Design the nut that clamps a plastic propeller on its motor shaft, behind the wing of a model airplane, where beginners' fingers come near.

Take the rear face of the propeller's hub as datum. The shaft has an M5 × 0.8 left-hand thread and stands 6 mm beyond that face. The hub is 12 mm across. The propeller turns at 14,000 rpm and takes up to 0.05 N·m, which only the clamping has to carry. There is nothing but air for 240 mm behind the nut. Customers change propellers themselves, with a simple tool at most. It is used outdoors. 20,000 a year.

At 14,000 rpm the nut must be round and true, so it is turned from aluminium bar and black anodised against the weather.

The barrel is 9 mm across, which keeps its face inside the 12 mm hub. The thread is 7.5 mm deep, so the 6 mm of shaft engages fully and the nut never bottoms before it clamps. If it is tightened with 0.3 N·m, the clamp force is about 0.3 / (0.2 × 0.005) = 300 N. On 44 mm² that is 7 MPa, which the plastic bears. With friction of 0.2 at a mean radius of 3.5 mm, one face holds 0.21 N·m, four times the load.

From 9 mm on, the nut curves in to a blunt tip of 3 mm at 19 mm, with no spanner flats to catch a finger. A 2 mm cross hole at 14 mm takes any thin bar as a spanner. It lies in solid metal beyond the end of the drilled bore. Left sharp, the hole's two mouths and the tip's rim could cut a finger that touches the spinning nut, so they are rounded to a radius of 0.3 mm before the nut is anodised.

CAD program (CadQuery, mm):

```python
"""Spinner nut."""

import math
import cadquery as cq

SHAFT_D = 5
SHAFT_PITCH = 0.8
NUT_D, NUT_L, NUT_BARREL, NUT_THREAD, NUT_DRILLED, NUT_TIP, TOMMY_D, TOMMY_Z = 9, 19, 9, 7.5, 10, 3, 2, 14
NUT_ROUND = 0.3  # radius of the edges that a finger can touch


r, core = NUT_D / 2, (SHAFT_D - SHAFT_PITCH) / 2
point = core / math.tan(math.radians(59))
nut = (
    cq.Workplane("XZ")
    .moveTo(NUT_TIP / 2, NUT_L)
    .lineTo(0, NUT_L)
    .lineTo(0, NUT_DRILLED + point)
    .lineTo(core, NUT_DRILLED)
    .lineTo(core, NUT_THREAD)
    .lineTo(SHAFT_D / 2, NUT_THREAD)
    .lineTo(SHAFT_D / 2, 0)
    .lineTo(r, 0)
    .lineTo(r, NUT_BARREL)
    .tangentArcPoint((NUT_TIP / 2, NUT_L), relative=False)
    .close()
    .revolve(360, (0, 0, 0), (0, 1, 0))
)
tommy = cq.Workplane("XZ", origin=(0, r, TOMMY_Z)).circle(TOMMY_D / 2).extrude(NUT_D)
nut = nut.cut(tommy)  # for a tommy bar; clear of the revolved face's seam
nut = nut.edges("%BSPLINE or >Z").fillet(NUT_ROUND)  # the hole's mouths and the tip's rim

result = nut
```
